This part hangs the right side of a palletizing arm's carriage on its lifting chain. It is held against the rear face of a carrier plate by four M8 screws at x = 57 and 77, 13 mm above and below mid-height, with x from the carriage's centre. The chain's M12 bolt runs vertically at x = 38, 11.7 mm behind that face; a sleeve round it, with an 18 mm neck, chamfered to 17 at its end, and a 13 mm bore, pushes up from below with 3.4 kN in work and 6.8 kN if the other chain breaks. An M12 × 1 sensor must watch the neck from the right at mid-height, where the neck's end stands 7 mm higher while the chain is taut. Elastomer buffers of 34 mm, centred at x = 69 and 20 mm behind the face, strike it from above and below at the ends of travel; each is rated for 75 J and takes 52 J. The column is 40 mm behind the face. 120 a year.

Bolt, sensor, screws and buffers come from three directions, which calls for a solid block: mild steel, milled and zinc plated.

It spans x = 22 to 86, is 50 mm high and 30 deep, and stays 10 mm clear of the column. The flat top and bottom are the buffers' targets, so no extra stop is needed. They don't cover them whole: a buffer reaches 20 + 17 = 37 mm behind the face, 7 mm past the block's rear edge, and the block meets about 85% of its circle. That leaves roughly 0.85 × 75 = 64 J for the 52 J it takes.

From below, a seat of 18.5 mm goes 32 mm deep and takes the neck with 0.5 mm of play. Its end lies 7 mm above mid-height, as the sensor needs. Above it the hole narrows to 13 mm for the bolt, and the neck pushes on that step. At 6.8 kN the contact, 17 mm outside and 13 inside, sees 6,800/94 = 72 MPa, and the 18 mm of steel above shears at 6,800/(π × 18 × 18) = 7 MPa.

The sensor's thread runs in from the right side to the seat and passes between the upper and lower screws. A small lead-in at the seat's mouth lets the neck find its way back after a drop.

The model, in CadQuery:

```python
"""Chain anchor. The sleeve's neck comes in from -y, the sensor from +x."""

from math import pi, sin
import cadquery as cq


def corners(x, y):
    return [(x, y), (-x, y), (-x, -y), (x, -y)]


LEAD_IN = 0.5  # chamfer on seats and spigots
SENSOR_D = 12
COLUMN_W = 320
HALF = COLUMN_W / 2
RAIL_SEAT = 2
BLOCK_H = 42
CARRIER_Y = -HALF + RAIL_SEAT - BLOCK_H
CHAIN_X, ANCHOR_X, ANCHOR_T, ANCHOR_H, ANCHOR_HOLES = 38, (22, 86), 30, 50, [(67 + x, y) for x, y in corners(10, 13)]
SPREADER_BORE = 13
NECK_SEAT = (18.5, 32)
SHAFT_Y = -79
SPROCKET_TEETH = 36
CHAIN_PITCH = 19.05
SPROCKET_R = CHAIN_PITCH / 2 / sin(pi / SPROCKET_TEETH)

CHAIN_Y = SHAFT_Y - SPROCKET_R
ANCHOR_BORE_Z = CARRIER_Y - CHAIN_Y

chain = cq.Workplane("XZ", origin=(CHAIN_X, -ANCHOR_H / 2, ANCHOR_BORE_Z))
sensor = cq.Workplane("YZ", origin=(ANCHOR_X[1], 0, ANCHOR_BORE_Z))

block = (
    cq.Workplane("XY", origin=(ANCHOR_X[0], 0, -ANCHOR_T))
    .box(ANCHOR_X[1] - ANCHOR_X[0], ANCHOR_H, ANCHOR_T, centered=(False, True, False))
    .copyWorkplane(cq.Workplane("XY"))
    .pushPoints(ANCHOR_HOLES)
    .hole(8)
    .copyWorkplane(chain)
    .cboreHole(SPREADER_BORE, *NECK_SEAT)
    .faces("<Y")
    .edges("%CIRCLE")
    .chamfer(LEAD_IN)
    .copyWorkplane(sensor)
    .hole(SENSOR_D, ANCHOR_X[1] - CHAIN_X)
)

result = block
```
